- Joins the two brackets of a robot's forearm, end to end.
- The brackets' facing surfaces are parallel and 39 mm apart.
- Each bracket has a 9.2 mm centre hole and four 3.4 mm holes on a 16 mm circle, at 45° to the joint's axis. One bracket is 3 mm thick, the other 2 mm; M3 × 8 screws come from outside.
- A cable tie, 3.6 mm wide, is drawn round the post 17 mm from the thicker bracket and mustn't slide along.
- Bending up to 9 N·m if the elbow stalls against something.
- Every gram here loads the elbow and shoulder.
- Dry use, handled by students. 200 a year.

Stiffness at low mass suggests a tube, but the screws need solid metal at the ends. So I turn a hollow post from 6061-T6 and vary its outside.

The M3 threads reach 9.5 mm from the axis. Collars 22 mm across leave 1.5 mm of wall outside them. They are 10 mm long, which just covers the 7 mm threads and their drill points, and then taper off. Between them the waist is 19 mm across, with a 7 mm bore right through. At 9 N·m the waist sees 9,000 / 661 = 14 MPa, so strength is ample and the screws decide the size.

The waist runs from 12 to 27 mm, so the tie at 17 mm lies in it and the collars keep it there.

A 9 mm spigot, 1.5 mm long, centres each bracket, and the four screws clamp it. Both ends are alike, so the post can't go in the wrong way round.

The model, in OpenSCAD:

```openscad
// Forearm post.

$fn = 96;

M3_PITCH = 0.5;
M3_DEEP = 7;
SMALL_TAIL = 30;
FOREARM = 115;
FORK_LONG = 41;
CRADLE_BACK = 5;
POST_PCD = 16;
POST_BORE = 7;
POST_PILOT = 9;
POST_PILOT_LONG = 1.5;
POST_COLLAR = 12;
POST_RAMP = 2;
FORE_POST = [FOREARM - FORK_LONG - SMALL_TAIL - CRADLE_BACK, 22, 19];
PILOT_CHAMFER = 0.3;
COLLAR_CHAMFER = 0.5;
eps = 0.01;

module circle_of(d, count = 4, start = 45) {
    for (k = [0 : count - 1])
        rotate(start + 360 * k / count)
            translate([d / 2, 0, 0])
                children();
}

// A blind tapped hole, down from z = 0, with its pilot hole and the drill's point.
module tapped(d, pitch, deep) {
    core = (d - pitch) / 2;
    floor_z = deep + 3 * pitch;
    rotate_extrude()
        polygon([
            [0, eps], [0, -floor_z - 0.6 * core], [core, -floor_z],
            [core, -deep], [d / 2, -deep], [d / 2, eps]
        ]);
}

// A hollow post with a pilot and four tapped holes at each end.
module arm_post(long, collar, waist) {
    pilot = POST_PILOT / 2;
    end = [
        [POST_BORE / 2, -POST_PILOT_LONG],
        [pilot - PILOT_CHAMFER, -POST_PILOT_LONG],
        [pilot, -POST_PILOT_LONG + PILOT_CHAMFER],
        [pilot, 0],
        [collar / 2 - COLLAR_CHAMFER, 0],
        [collar / 2, COLLAR_CHAMFER],
        [collar / 2, POST_COLLAR - POST_RAMP],
        [waist / 2, POST_COLLAR]
    ];
    other_end = [for (i = [len(end) - 1 : -1 : 0]) [end[i][0], long - end[i][1]]];

    difference() {
        rotate_extrude()
            polygon(concat(end, other_end));
        rotate([180, 0, 0])
            circle_of(POST_PCD)
                tapped(3, M3_PITCH, M3_DEEP);
        translate([0, 0, long])
            circle_of(POST_PCD)
                tapped(3, M3_PITCH, M3_DEEP);
    }
}

arm_post(FORE_POST[0], FORE_POST[1], FORE_POST[2]);
```
